A housing for a small operator display. It must mount upright or turned by a quarter, and the tool may have no side cores. Datum: centre of the mounting panel's face; heights are above it.

The panel is 1.21 thick. On each of four sides it has a slot 4 × 10.5 whose outer edge is 40.1 from the centre. A front grille covers the housing: its back is at height 25.5, its window 75 square. Room behind the grille is 84 square.

Inside goes a 73 mm square board with screws at ±32. It carries a display 6.5 tall, with a view of 63 × 19 centred 9.3 above the middle. Five 5 mm lamps, 12 apart, lie 31 above the middle. The keys lie 14.5 below it: a 12 mm round one at −26, and 9 mm square ones at −6, 6, 18 and 30. Indoors, near mains wiring; 2,000 a year.

Turning by a quarter makes the housing square. At 80 mm it takes the board and is larger than the grille's 75 window, so the grille traps it. Its face is at 25.3, just behind the grille.

It is moulded in flame-retardant PC-ABS, with 2 mm walls and 1° of draft. Two opposite walls have a snap arm in a notch. The notches run out to the open rim, so both mould halves can form the barbs without side cores. The notch and arm edges lean 3° where the halves shut.

The arms are 2 thick and flex over about 17 mm. Bending them by the 0.7 barb strains them by 1.5 × 2 × 0.7 / 17² = 0.7%. Each barb grips about 0.6 behind the panel.

Four bosses seat the board at 16.5, which leaves 0.3 over the display. Key openings have 0.5 of clearance. A raised pad, 0.6 high, lies below the keys.

The model, in CadQuery:

```python
"""Pod. Square, so that it snaps in upright for the rack or turned for the tower."""

from math import radians, tan
import cadquery as cq

W = 433
T = 1.21
DRAFT = 1
SHUT_OFF = 3  # the lean of edges along which the halves of a mould shut on each other
WINDOW = 75
SNAP_W = 11
SNAP_T = 2
BARB = 0.7
POD, POD_WALL, POD_FACE, POD_BOARD_Z = 80, 2, 25.3, 16.5
LAMPS, LCD_Y, LCD_WINDOW = [(12 * i, 31) for i in range(-2, 3)], 9.3, (63, 19)
KEY = 9
POWER_KEY = 12
KEY_Y = -14.5
POWER_KEY_X = -26
KEY_X = (-6, 6, 18, 30)
KEYS = [(x, KEY_Y) for x in (POWER_KEY_X, *KEY_X)]
BADGE = 56
BADGE_EDGE = -25
POD_BOSSES = [(x, y) for x in (-32, 32) for y in (-32, 32)]
POD_ARM = 16
POD_NOTCH = (POD + 2, SNAP_W + 7)  # frees the snap arm in each side wall


def snap_arm(face, root, lean, t=SNAP_T, barb=BARB):
    """An arm that narrows from z = root through the panel; its barb stands on the +x face, which meets the panel at x = face."""
    crest, tip = -T - 0.8 * barb, -T - 5 * barb
    points = [
        (face - lean, root),
        (face, -T),
        (face + barb, crest),
        (face + barb, crest - 0.7),
        (face - t + 1.5, tip),
        (face - t + 0.6, tip),
        (face - lean - t, root),
    ]
    sides = (
        cq.Workplane(cq.Plane(origin=(0, 0, root), xDir=(1, 0, 0), normal=(0, 0, -1)))
        .rect(W, SNAP_W)
        .extrude(root - tip, taper=SHUT_OFF)
    )
    return cq.Workplane("XZ").polyline(points).close().extrude(SNAP_W / 2, both=True).intersect(sides)


inside, edge, slope = POD_FACE - POD_WALL, WINDOW / 2 - 0.3, tan(radians(DRAFT))

shell = (
    cq.Workplane("XY")
    .placeSketch(cq.Sketch().rect(POD, POD).vertices().fillet(3))
    .extrude(POD_FACE, taper=DRAFT)
)
hollow = (
    cq.Workplane("XY")
    .rect(POD - 2 * POD_WALL, POD - 2 * POD_WALL)
    .extrude(inside, taper=DRAFT)
    .edges("not <Z")
    .fillet(POD_WALL / 2)
)
badge = (
    cq.Workplane("XY", origin=(0, (BADGE_EDGE - edge) / 2, POD_FACE))
    .rect(BADGE, edge + BADGE_EDGE)
    .extrude(0.6)
    .edges("|Z and >Y")
    .fillet(3)
)
shell = shell.cut(hollow).union(badge)

# display, lamps and keys
shell = (
    shell.copyWorkplane(cq.Workplane("XY", origin=(0, 0, inside)))
    .pushPoints([(0, LCD_Y)])
    .rect(*LCD_WINDOW)
    .cutBlind(POD_WALL)
    .pushPoints(LAMPS)
    .circle(5.3 / 2)
    .cutBlind(POD_WALL)
    .pushPoints(KEYS[:1])
    .circle((POWER_KEY + 0.5) / 2)
    .cutBlind(POD_WALL)
)
keys = (
    cq.Workplane("XY", origin=(0, 0, inside))
    .pushPoints(KEYS[1:])
    .rect(KEY + 0.5, KEY + 0.5)
    .extrude(POD_WALL)
    .edges("|Z")
    .fillet(1.7)
)
shell = shell.cut(keys)

# bosses for the board
boss = cq.Solid.makeCone(4.8 / 2, 5.1 / 2, inside - POD_BOARD_Z)
bosses = (
    cq.Workplane("XY", origin=(0, 0, POD_BOARD_Z))
    .pushPoints(POD_BOSSES)
    .eachpoint(lambda loc: boss.moved(loc))
)
shell = (
    shell.union(bosses)
    .copyWorkplane(cq.Workplane("XY", origin=(0, 0, POD_BOARD_Z)))
    .pushPoints(POD_BOSSES)
    .circle(1.75 / 2)
    .cutBlind(inside - POD_BOARD_Z)
)

# snap arms
notch = cq.Workplane("XY").rect(*POD_NOTCH).extrude(POD_ARM, taper=SHUT_OFF)
arm = snap_arm(POD / 2 + T * slope, POD_ARM, (POD_ARM + T) * slope)
shell = shell.cut(notch).union(arm).union(arm.rotate((0, 0, 0), (0, 0, 1), 180))

result = shell
```
